Each landing leg of a spraying drone ends on a skid, and this fitting joins the two. Four per machine makes 480 a year.

Take the skid's axis as datum. The skid is a laminate tube, 20 mm outside and 16 mm inside, that runs straight through the joint. The leg is a laminate tube, 25 mm outside and 22 mm inside, square to the skid; its end stops 14 mm from the datum. In use the leg leans 20° from vertical, and that angle must not drift while the joint is made or later.

One leg can carry 201 N. Foam sleeves on the skid, 34 mm outside, start 78 mm from the leg's axis. Unloaded, they hold the skid's axis 17 mm above the ground, and the fitting must not touch down. Expect mud, stones and pesticide.

Leg and skid are square to each other, so the 20° lean needs no angled bore: the fitting is simply turned about the skid and fixed there. That makes it a lathe part with one cross bore, in 6061-T6.

A ball of 31 mm surrounds the skid. Its radius of 15.5 mm stays 1.5 mm off the ground on 34 mm sleeves only while the skid is unloaded. Under 201 N the skid, a phenolic laminate of about 7 GPa, bends 1 mm over the 78 mm to the sleeve, and soft foam gives more than the 0.5 mm left, so on those sleeves the ball touches down. I therefore ask the sleeves' designer for 50 mm outside and 62 mm more length, reaching inwards to 16 mm from the leg's axis, just clear of the ball, in closed-cell foam that gives no more than 40% at 0.1 MPa. That makes the gap 9.5 mm. Even if only the nearest 100 mm of sleeve carries, over the skid's width of 20 mm, 201 N presses with 0.1 MPa. The 15 mm of foam then gives 6 mm at most, and 3.5 mm remains for the skid's bend, which is 1 mm even over a bare 78 mm. The fitting needs these sleeves to stay off the ground. The skid bore is 20.1 mm and the leg socket 25.1 mm, which leaves a glue gap of 0.1 mm on the diameter. The socket runs from 14 to 50 mm, so the leg is held over 36 mm, and 4 mm of metal remains between the bores.

Glue carries the load. Two 3 mm cross holes take spring pins, one through ball and skid, one through socket and leg at 34 mm. They set position and lean while the glue cures and lock both tubes afterwards.

The part in build123d (millimetres):

```python
"""Skid tee."""

import math
from build123d import *

BOND = 0.1  # glue gap on the diameter of a bonded tube
SKID_D = 20
LEG_D = 25
SOCKET_D, TEE_LENGTH, TEE_FLOOR = 31, 50, 14
GEAR_PIN = (3, 30)
LEG_PIN_Z = 34
ALONG_X = Rot(0, 90, 0)
ALONG_Y = Rot(-90, 0, 0)


def outline(points):
    """A closed outline through (x, y) or (x, y, corner radius)."""
    with BuildSketch() as shape:
        Polygon(*[p[:2] for p in points], align=None)
        for x, y, *radius in points:
            if radius:
                fillet(shape.vertices().sort_by_distance((x, y, 0))[0], radius[0])
    return shape.sketch


def lathe(section, axis=Axis.Z):
    """Revolves a half section of (diameter, height) or (diameter, height, corner radius) about z or x."""
    flat = outline([(d / 2, h, *rest) for d, h, *rest in section])
    return revolve((Plane.XZ if axis == Axis.Z else Plane.ZX) * flat, axis)


TEE_PINS = [ALONG_X, Pos(0, 0, LEG_PIN_Z) * ALONG_Y]  # through the ball, through the socket


def pinned(*places):
    with Locations(*places):
        Hole(GEAR_PIN[0] / 2)


def socket_mouth(diameter, mouth, floor):
    lead = math.copysign(0.5, floor - mouth)
    return [(diameter + BOND + 1, mouth), (diameter + BOND, mouth + lead), (diameter + BOND, floor), (0, floor)]


ball = SOCKET_D
socket = SOCKET_D
length = TEE_LENGTH
floor = TEE_FLOOR
branch = LEG_D
through = SKID_D
pins = TEE_PINS

with BuildPart() as part:
    Sphere(ball / 2)
    lathe([(0, 0), (socket, 0), (socket, length - 0.5), (socket - 1, length), (0, length)])
    revolve(Plane.XZ * outline([(0, length), *[(d / 2, z) for d, z in socket_mouth(branch, length, floor)]]), Axis.Z, mode=Mode.SUBTRACT)
    with Locations(ALONG_Y):
        Hole((through + BOND) / 2)
    pinned(*pins)

result = part.part
```
